Design one bracket that ties a robot's cable harness at four places in its base and arm. The harness is flat, 68 mm wide and 21 to 42 deep, and is held by a nylon tie 7.6 wide.

Take the pad's face and its end as datum.
- At two places the pad is outside a hollow casting, 82 wide and 28 long. It ends at a window 88 wide and 70 long, and the cables run inside, with their near side 30 from the pad's face.
- At the other two, pad and cables are on the same side, with the cables' near side 33 from the face.
- The tie sits about 32 beyond the pad's end.
- The pads are iron, at least 18 thick.

Allow 100 N in any direction for weight and shaking. Cable jackets must not be cut. Dust and splashed water. We need 1,200 a year.

Cables that lie 30 or 33 mm from the pad call for a step. A Z-shaped strip of 3 mm S235 makes it with two bends, and the 3 mm difference is just the sheet: the foot lies on the pad with one face in the hollow castings and with the other elsewhere. So one piece serves all four places.

The strip is 82 wide, which passes the 88 mm window with 3 to spare on each side. The foot is 30 long and takes two M6, 50 apart. The tongue is 45 long. Notches 9 wide in both its edges leave 68 between them, the harness's own width, so the tie cannot slide along and pulls the cables flat.

At the tie, the middle of the deepest harness lies 45 along from the screws and 33 + 21 = 54 from the pad. So 100 N in the worst direction has a lever of √(45² + 54²) = 70 and bends the foot by 7,000 N mm; beside the two holes 69 × 3²/6 = 103 mm³ is left, so that is 68 MPa, and S235 yields at 235. The inside bend radius is 3.

It is laser-cut, bent, tumbled so that no burr cuts a jacket, and zinc-plated.

The model, in OpenSCAD:

```openscad
/*
Harness holder. The cables are tied on its notched tongue, on the face at z = 33.
The pad's face is at z = 0 where pad and cables are on the same side, and at z = 3 at the windows; there the pad ends at x = -4.
*/

$fn = 96;
eps = 0.01;

// a harness holder's foot, step, tongue, width and sheet
foot = 30;
step = 30;
tongue = 45;
width = 82;
t = 3;

HOLDER_SCREWS = [[-17, -25], [-17, 25]];
SCREW_HOLE = 6.6;  // M6 clearance
TIE_AT = 28;
TIE_NOTCH = 9;
BUNDLE_WIDTH = 68;
SIDES = [-1, 1];

// Points on an arc around c, from angle a0 to angle a1.
function arc(c, r, a0, a1, n = $fn / 4) =
    [for (i = [0:n]) let (a = a0 + (a1 - a0) * i / n) c + r * [cos(a), sin(a)]];

// Centres of the two bends, (x, z)
foot_bend = [-t, 2 * t];
tongue_bend = [2 * t, step - t];

section = concat(
    [[-foot, 0]],
    arc(foot_bend, 2 * t, -90, 0),
    arc(tongue_bend, t, 180, 90),
    [[tongue, step], [tongue, step + t]],
    arc(tongue_bend, 2 * t, 90, 180),
    arc(foot_bend, t, 0, -90),
    [[-foot, t]]
);

// A side outline (x, z), centred across y.
module slab(points, width) {
    rotate([90, 0, 0])
        linear_extrude(height = width, center = true)
            polygon(points);
}

module bored(spots, d, start, end) {
    for (spot = spots)
        translate([spot[0], spot[1], start - eps])
            cylinder(d = d, h = end - start + 2 * eps);
}

module tie_notch() {
    translate([TIE_AT - TIE_NOTCH / 2, BUNDLE_WIDTH / 2, step - eps])
        cube([TIE_NOTCH, (width - BUNDLE_WIDTH) / 2 + eps, t + 2 * eps]);
}

module holder() {
    difference() {
        slab(section, width);
        bored(HOLDER_SCREWS, SCREW_HOLE, 0, t);
        for (side = SIDES)
            mirror([0, side < 0 ? 1 : 0, 0])
                tie_notch();
    }
}

holder();
```
